On a jug gripper, each jaw's pressing bar hangs from its shaft on two flat hangers. A hub joins each hanger to the shaft.

- Shaft: 30 mm, with a round-ended key of 8 × 7 × 45 mm on its top, at the hub's middle. The hub must not slide along it.
- Hanger: 50 mm wide and 25 mm thick. Its inner face is 30 mm from the shaft's axis, on the side away from the jugs. It reaches 30 mm above the axis and has M8 clearance holes 29 and 59 mm below it.
- Load: the jugs push the hanger away from the hub with 630 N, 300 mm below the axis.
- Room: a bearing carrier stands 27 mm from the hub's middle, along the shaft.
- Oil drips on it, and low weight matters.
- Four per gripper, 800 a year.

The jugs try to lever the hanger off the hub, so the hub should reach well past the shaft both ways. It stands 30 mm above the axis, where the hanger's top bears on it, and 75 mm below. About that top edge the push makes 630 N × 330 mm = 208 N m. The screws, 59 and 89 mm down from the edge, hold it with at most 1.6 kN.

A plain block does this. It is sawn from 6061-T6 flat bar as 105 × 60 × 50 mm, then bored, broached and tapped. The 50 mm width covers the whole key and stays 2 mm clear of the carrier.

The key carries 630 N × 300 mm = 189 N m, or 12.6 kN at the shaft's surface. On a key flank of 37 × 3 mm that is about 114 MPa, which this alloy stands. The two M8 threads are 18 mm deep. An M8 set screw through the side toward the jugs stops the hub from sliding.

CAD program (OpenSCAD, mm):

```openscad
// Jaw hub: z runs along the shaft's axis, x up, and y away from the jugs.

$fn = 96;
eps = 0.01;

PITCH = 1.25;  // M8
TAP_DRILL = 6.8;
JAW_D = 30;
JAW_KEY = 8;
HUB = 50;
HUB_W = 60;
HUB_UP = 30;
HUB_DOWN = 75;
TIE_DROP = 44;
KEY_TOP = 18.3;  // DIN 6885 hub keyway, from the axis
HANGER_SCREWS = [TIE_DROP - 15, TIE_DROP + 15];  // down the hanger from the axis

// Blind tapped hole down from z = 0, drilled three pitches deeper than the thread.
module tapped(size, depth) {
    r = TAP_DRILL / 2;
    floor_z = -(depth + 3 * PITCH);
    rotate_extrude()
        polygon([
            [0, 1], [size / 2, 1], [size / 2, -depth], [r, -depth],
            [r, floor_z], [0, floor_z - 0.6 * r]
        ]);
}

// Bore, keyway and set screw of a piece on a jaw's shaft.
module keyed_bore(length) {
    cylinder(d = JAW_D, h = 2 * length, center = true);
    translate([0, -JAW_KEY / 2, -length / 2 - eps])
        cube([KEY_TOP, JAW_KEY, length + 2 * eps]);
    rotate([90, 0, 0])
        cylinder(d = 8, h = length);
}

difference() {
    translate([-HUB_DOWN, -HUB_W / 2, -HUB / 2])
        cube([HUB_UP + HUB_DOWN, HUB_W, HUB]);
    keyed_bore(HUB);
    // the outer face
    for (drop = HANGER_SCREWS)
        translate([-drop, HUB_W / 2, 0])
            rotate([-90, 0, 0])
                tapped(8, 18);
}
```
